Last wheel in the tray drive of a disc player: it takes the motion from a pinion and pushes a rack. Heights are above the shelf; plan distances are from this wheel's own axis. All in mm.

It turns on a fixed plastic post, 7 in diameter at height 48.5 and tapering 0.6 degree per side upwards. A screw head of 12 diameter closes the post at 65.3. The pinion is PA6: module 1, 20 degrees, 12 teeth, shift +0.35, 36 away, height 59 to 66. The ABS rack has its pitch line 29.65 away and lies between 62.5 and 65. On the pinion's axis there is also a wheel of 30.65 tip radius, between heights 55 and 59.

The ratio from the pinion is 5:1. A blocked tray loads a tooth with 20 N. The wheel makes less than one turn per stroke, without lubrication. 20,000 a year.

Acetal slides well on both nylon and ABS, so the wheel is moulded in it and no like plastics meet.

Five to one gives 60 teeth. Their shift of −0.35 balances the pinion's and keeps the centres at 36 mm. The teeth are 3.5 mm wide, from height 61.5 to 65, and cover the whole rack. The negative shift and the backlash thin them to 1.95 mm at the root; with the load at the tip, 2.1 mm up, their form factor is 1.95² / (6 x 2.1) = 0.30. The rack loads only 2.5 mm of that width, so at 20 N the root sees about 20 / (2.5 x 1 x 0.30) = 27 MPa, which is modest for acetal.

The hub runs down the post for 16.5 mm. With 0.25 mm of play in the bore, the rim can tip by 0.25 / 16.5 x 30 = 0.45 mm; a short hub would let it wander off the rack. The bore tapers like the post, so the play is the same all the way up.

The neighbouring wheel passes 5.35 mm from the axis. The hub, 10 mm across at the top and slimmer below, clears it by 0.4 mm. A 2 mm web joins hub and rim. The gate goes on the web, outside the screw's head.

The part in CadQuery (millimetres):

```python
"""Main gear."""

import math
import cadquery as cq

DRAFT = 0.6
WALL = 2
LOADER_Z = 46
LOADER_T = 2.5
BED = LOADER_Z + LOADER_T
FLOOR_Z = 65
MODULE, WHEEL, SHIFT, BACKLASH = 1, 60, 0.35, 0.12
GEAR_POST = 7


def polar(r, degrees):
    return r * math.cos(math.radians(degrees)), r * math.sin(math.radians(degrees))


def teeth(count, shift, start, end):
    """Involute teeth, 20 degrees."""
    pitch, angle = MODULE * count / 2, math.radians(20)
    root, tip = pitch + (shift - 1.25) * MODULE, pitch + (shift + 1) * MODULE

    def point(r, k, side):
        roll = math.acos(min(pitch * math.cos(angle) / r, 1))
        half = (math.pi / 2 + 2 * shift * math.tan(angle) - BACKLASH / MODULE) / count + math.tan(angle) - angle - math.tan(roll) + roll
        return polar(r, 360 * k / count + side * math.degrees(half))

    flanks = [[point(r, k, side) for r in (root, (root + tip) / 2, tip)[::-side]] for k in range(count) for side in (-1, 1)]
    outline = cq.Workplane("XY", origin=(0, 0, start)).moveTo(*flanks[0][0])
    for a, b in zip(flanks, flanks[1:]):
        outline = outline.threePointArc(a[1], a[2]).lineTo(*b[0])
    return outline.threePointArc(flanks[-1][1], flanks[-1][2]).close().extrude(end - start)


def hub():
    """A gear's hub, from the loader's bed up."""
    return (
        cq.Workplane("XY", origin=(0, 0, FLOOR_Z))
        .circle((GEAR_POST + 3) / 2)
        .extrude(BED - FLOOR_Z, taper=DRAFT)
    )


def bore():
    """The hub's bore; it narrows on the way up."""
    return (
        cq.Workplane("XY", origin=(0, 0, BED))
        .circle((GEAR_POST + 0.25) / 2)
        .extrude(FLOOR_Z - BED, taper=DRAFT)
    )


def wheel(start, end):
    recess = (
        cq.Workplane("XY", origin=(0, 0, start))
        .circle((MODULE * WHEEL - 8) / 2)
        .extrude(end - WALL - start)
    )
    return teeth(WHEEL, -SHIFT, start, end).cut(recess)


result = wheel(FLOOR_Z - 3.5, FLOOR_Z).union(hub()).cut(bore())
```
